A cable harness runs along the outside of a robot's swinging lower arm and must be shielded from knocks there. Datum: the middle of a flat machined rail on the arm; x across, z along; mm.

- The rail is 101 wide and bare metal. Four M6 threads lie at x = -43 and 43, z = -115 and 115.
- The harness lies on the centreline, about 29 thick, its top up to 44 above the rail.
- A clamp block holds it below, ending at z = -145. An earth screw sits at x = 36, z = 162. Both stay accessible.
- The harness enters and leaves at the ends and is laid before the cover goes on.
- The cover must be earthed through its seat, without a wire of its own.
- It swings with the arm, at 140 degrees a second.
- 1,500 a year.

The harness is already in place, so the cover has to drop over it: a hat section, open at both ends, with a brim along each side. It is laser cut from 1.9 mm DC01 and bent four times. Soft sheet takes the bends easily, and a knock dents it without breaking it.

Inside it is 54 mm wide and 52 mm high. That leaves about 12 mm beside the harness and 8 mm above it, so the cables can shift as the arm swings without rubbing on the sheet.

The brims make the cover 104 mm wide, just past the rail's edges. Their 6.6 mm holes take the M6 screws, whose heads stay about 5 mm clear of the bends. The underside of the brims is left unpainted and lies on bare metal, which earths the cover.

At 270 mm long it ends 10 mm short of the clamp block and well before the earth screw, so both can be reached with the cover on.

The part in build123d (millimetres):

```python
"""Harness cover. The rail's face is y = 0, with y out of the metal, and the middle of the rail lies at z = 460."""

import math
from build123d import *

def facing(way, x=0, y=0, z=0):
    """A place whose z points that way."""
    turns = {"+X": Rot(0, 90, 90), "-X": Rot(0, -90, 90), "+Y": Rot(-90, 0, 0), "-Y": Rot(90, 0, 0), "+Z": Rot(0, 0, 0), "-Z": Rot(180, 0, 0)}
    return Pos(x, y, z) * turns[way]


def up(height):
    return Pos(0, 0, height)


THIN = 1.9
BEND_R = 4
CLEAR = {4: 4.5, 5: 5.5, 6: 6.6, 8: 9, 10: 11, 12: 13.5, 16: 17.5, 20: 24}
COVER_Z, COVER_HALF, COVER_INSIDE, COVER_H, COVER_SCREW_X = (325, 595), 52, 27, 52, 43  # its brims lie bare on the bare rail, which earths it
COVER_SCREWS = [(s * COVER_SCREW_X, z) for s in (-1, 1) for z in (345, 575)]


def outline(points):
    """A face through corners (u, v) or (u, v, radius)."""
    if sum(a[0] * b[1] - b[0] * a[1] for a, b in zip(points, [*points[1:], points[0]])) < 0:
        points = points[::-1]
    corners, stretches = [Vector(p[0], p[1]) for p in points], []
    for k, p in enumerate(points):
        here = corners[k]
        if len(p) < 3:
            stretches.append((here, None, here))
            continue
        back, on = (corners[k - 1] - here).normalized(), (corners[(k + 1) % len(points)] - here).normalized()
        half = math.acos(back.dot(on)) / 2
        leg = p[2] / math.tan(half)
        stretches.append((here + back * leg, here + (back + on).normalized() * (p[2] / math.sin(half) - p[2]), here + on * leg))
    edges = []
    for (start, middle, end), (following, _, _) in zip(stretches, stretches[1:] + stretches[:1]):
        if middle is not None:
            edges.append(Edge.make_three_point_arc(start, middle, end))
        edges.append(Edge.make_line(end, following))
    return Face(Wire(edges))


def rod(d, start, end, place=Location()):
    return place * Solid.make_cylinder(d / 2, end - start, Plane.XY.offset(start))


def prism(points, start, end, place=Location()):
    return place * Solid.extrude(up(start) * outline(points), (0, 0, end - start))


def remove(*solids):
    add(solids, mode=Mode.SUBTRACT)


def bent(path, thickness, width, radius=BEND_R):
    """The section of bent sheet along z: path is one face, and the metal lies to its left."""
    corners = [Vector(*p) for p in path]
    ways = [(b - a).normalized() for a, b in zip(corners, corners[1:])]
    lefts = [Vector(-w.Y, w.X) * thickness for w in ways]
    near, far = [tuple(corners[0])[:2]], [tuple(corners[0] + lefts[0])[:2]]
    for k, corner in enumerate(corners[1:-1]):
        turns_left = ways[k].cross(ways[k + 1]).Z > 0
        near.append((corner.X, corner.Y, radius + thickness * turns_left))
        far.append((*tuple(corner + lefts[k] + lefts[k + 1])[:2], radius + thickness * (not turns_left)))
    return prism(near + [tuple(corners[-1])[:2], tuple(corners[-1] + lefts[-1])[:2]] + far[::-1], *width)


with BuildPart() as cover:
    add(bent([(-COVER_HALF, 0), (-COVER_INSIDE, 0), (-COVER_INSIDE, COVER_H), (COVER_INSIDE, COVER_H), (COVER_INSIDE, 0), (COVER_HALF, 0)], THIN, COVER_Z))
    remove(*[rod(CLEAR[6], -1, 5, facing("+Y", x, 0, z)) for x, z in COVER_SCREWS])

result = cover.part
```
